A hand lever presses a rubber pad on to a trolley wheel and must stay on by itself; 20 are needed a year. All sizes are from its pivot, an M8 stud. The wheel's centre is 120 mm to the left and 73 mm below, and its tread radius is 80 mm. The pad is a rubber roller, 35 mm across and 20 long, with an M6 thread in its core, and it is fixed to the lever's rear face. Pressed in about 1.8 mm it pushes back with up to 280 N. A frame tube can serve as a stop: its top is 23 mm below the pivot, and it lies from 5 to 25 mm to the right. Frame tolerance and pad wear come to a few millimetres. It works outdoors, and a knob on the stud clamps the lever.

Wheel and pivot are 140.5 mm apart, so a pad 45 mm out from the pivot is squeezed most when it lies on the line between them. The lever swings 30° and ends about 5° past that line, where the rubber holds it on with 1.5 N m. That alone isn't enough both ways: a wheel that tries to roll to the left drags the pad back, 60 mm from the pivot, and would throw the lever off at 25 N, which the 57 kg trolley reaches on a slope of 1 in 22. So the lever has a 7 mm hole, 14 mm from the pivot, into which a sprung pin slips from behind when the brake is on. The pin is drawn out by hand to let it off; on a slope that falls to the left the trolley is first pushed up a little, which frees the pin. The plate is widened round the hole, and the pin rides on it through the rest of the swing. The pin is that of an index plunger, M12x1.5 with a 6 mm pin, without a rest position, so that it can't be left drawn. The plunger is asked of the frame's designer, in the lug that carries the stud: 11.3 mm to the right of the pivot and 8.2 mm below, its end flush with the lug's face, and a lock nut behind. The play in the hole lets the lever swing back 2°, which leaves it still over 2° past the line. If the rubber grips with half its 280 N, the pin takes about 540 N. Until the plunger is fitted, the knob must be tightened each time the brake is put on. Tightened by hand it adds some 2 N m, which holds up to 58 N. With pin or knob, the wheel itself can slide first: it is nylon and carries a quarter of the weight, 140 N, so with a grip of 0.2 on the rail it holds 28 N, or 1 in 20; on anything steeper the wheels must be chocked. Swung back, the pad clears the tread by 4 mm.

Both stops are part of the outline. A tail rests on top of the frame tube when the brake is off, and a toe meets the tube's side when it is on. A slot moves the pad 4 mm in or out for tolerance and wear.

It is cut by laser from 6.35 mm S235 plate. The pad sits about 14 mm off the plate's middle, so 280 N bends it with 4 N m, some 57 MPa beside the slot. The grip end is 55 mm from the pivot.

CAD program (CadQuery, mm):

```python
"""Brake lever."""

import math
import cadquery as cq

T6 = 6.35
CLEAR = {3: 3.4, 4: 4.5, 5: 5.5, 6: 6.6, 8: 9}
BEAM = (50, 40, 2)
FORK = (20, 35, 2)
BEAM_Z = 150
BEAM_LOW = BEAM_Z - BEAM[1] / 2
FORK_X = 365
BRAKE_AT = (350, -533, 153)
BRAKE_PAD, BRAKE_GRIP, BRAKE_TAIL, BRAKE_TOE, BRAKE_RANGE = (45, 186), (55, 115), (20, 6), 36, 30  # reach and angle; reach and radius; it ends just past centre, with 1.8 mm of squeeze
BRAKE_SET = 4
BRAKE_CATCH = (14, -36, 7)  # reach and angle of the plunger's pin in the lug; the lever's hole for it, wide enough for the toe's tolerance


def polar(reach, angle):
    return (reach * math.cos(math.radians(angle)), reach * math.sin(math.radians(angle)))


def web(*discs):
    """The plate stretched round discs (x, y, radius), which are given anticlockwise."""
    leave = []
    for (x0, y0, r0), (x1, y1, r1) in zip(discs, discs[1:] + discs[:1]):
        leave.append(math.degrees(math.atan2(y1 - y0, x1 - x0) - math.acos((r0 - r1) / math.hypot(x1 - x0, y1 - y0))))
    outline = cq.Workplane("XY")
    for k, (x, y, r) in enumerate(discs):
        first, turn = leave[k - 1], (leave[k] - leave[k - 1]) % 360
        rim = [(x + dx, y + dy) for dx, dy in (polar(r, first + turn * f) for f in (0, 0.5, 1))]
        outline = outline.lineTo(*rim[0]) if k else outline.moveTo(*rim[0])
        outline = outline.threePointArc(rim[1], rim[2])
    return outline.close().extrude(T6)


pad, grip = polar(*BRAKE_PAD), polar(*BRAKE_GRIP)
tail = (BRAKE_TAIL[0], BEAM_LOW - BRAKE_AT[2] + BRAKE_TAIL[1], BRAKE_TAIL[1])  # rests on the fork when the brake is off
toe = (*polar(BRAKE_TOE, 270 - BRAKE_RANGE), FORK_X - FORK[0] / 2 - BRAKE_AT[0])  # meets it when the brake is on
catch = polar(BRAKE_CATCH[0], BRAKE_CATCH[1] - BRAKE_RANGE)  # comes over the pin when the brake is on

lever = web((pad[0] / 3, pad[1] / 3, 8), toe)
for end in ((*polar(BRAKE_PAD[0] + BRAKE_SET, BRAKE_PAD[1]), 8.5), (*grip, 9), tail, (*catch, 7.5)):
    lever = lever.union(web((0, 0, 12), end))

holes = (
    cq.Workplane("XY")
    .circle(8.2 / 2)
    .moveTo(*catch)
    .circle(BRAKE_CATCH[2] / 2)
    .moveTo(*pad)
    .slot2D(2 * BRAKE_SET + CLEAR[6], CLEAR[6], BRAKE_PAD[1])
    .extrude(T6)
)

result = lever.cut(holes)
```
